Open drawers pull a chest forward, so it carries removable ballast at the very back. Three of these stand side by side on the case's floor and come out, one at a time, when the chest is moved.

Datum: middle of the lower edge, on the face against the chest's back panel; mm.

- Mass 6 to 8 kg each, as far back as possible.
- Room: 23 between the back panel and the shut drawers, fixings included; neighbours at 285 centres; at most 350 high.
- Held to the back panel by four 4 mm screws with 13 mm washer heads, 1.8 high, at x ±96, heights 70 and 230.
- One adult hand must be able to lift and carry it.
- Dry indoor air; 4,500 a year.

With 23 mm of room, the ballast has to be dense and flat. Mild steel plate 12 mm thick leaves 9.2 mm between the screw heads and the drawers. A 260 × 300 mm plate weighs 75,000 mm² × 12 mm × 7.85 × 10⁻⁶ kg/mm³ = 7.1 kg after its holes are cut, and leaves 25 mm between neighbours.

A 100 × 30 mm slot near the top takes four fingers, with 25 mm of steel above it. It lies on the centre line, so the plate hangs straight when carried. The corners have a 10 mm radius, to spare hands and the painted case. Left square, as the laser cuts them, the slot's edges could hurt fingers that carry 7.1 kg, so they are rounded to a 2 mm radius on both faces. All other edges are deburred before painting.

The outline and slot are laser-cut from stock plate, which needs no tooling. A standard radius cutter then rounds the slot's edges. The four fixing holes are drilled. At 6 mm they give a 4 mm screw 1 mm of play all round, so the plate can stand on the floor while its screws find their pilots. Paint keeps rust off.

CAD program (CadQuery, mm):

```python
"""Counterweight."""

import cadquery as cq

WEIGHT_W, WEIGHT_H, WEIGHT_T, WEIGHT_R, WEIGHT_HOLE = 260, 300, 12, 10, 6
GRIP_L, GRIP_W, GRIP_UP, GRIP_R = 100, 30, 260, 2  # hand hole, and the radius of its edges


def row(count, pitch, middle=0):
    return [middle + (k - (count - 1) / 2) * pitch for k in range(count)]


WEIGHT_HOLES = [(x, y) for x in row(2, 192) for y in row(2, 160, WEIGHT_H / 2)]

weight = (
    cq.Workplane("XY")
    .box(WEIGHT_W, WEIGHT_H, WEIGHT_T, centered=(True, False, False))
    .edges("|Z")
    .fillet(WEIGHT_R)
)
grip = cq.Workplane("XY").center(0, GRIP_UP).slot2D(GRIP_L, GRIP_W).extrude(WEIGHT_T)
holes = (
    cq.Workplane("XY")
    .pushPoints(WEIGHT_HOLES)
    .circle(WEIGHT_HOLE / 2)
    .extrude(WEIGHT_T)
)

# Round the hand hole's edges on both faces, to spare the fingers
around_grip = cq.selectors.BoxSelector(
    (-GRIP_L, GRIP_UP - GRIP_W, -1), (GRIP_L, GRIP_UP + GRIP_W, WEIGHT_T + 1)
)
weight = weight.cut(grip).faces("|Z").edges(around_grip).fillet(GRIP_R)

result = weight.cut(holes)
```
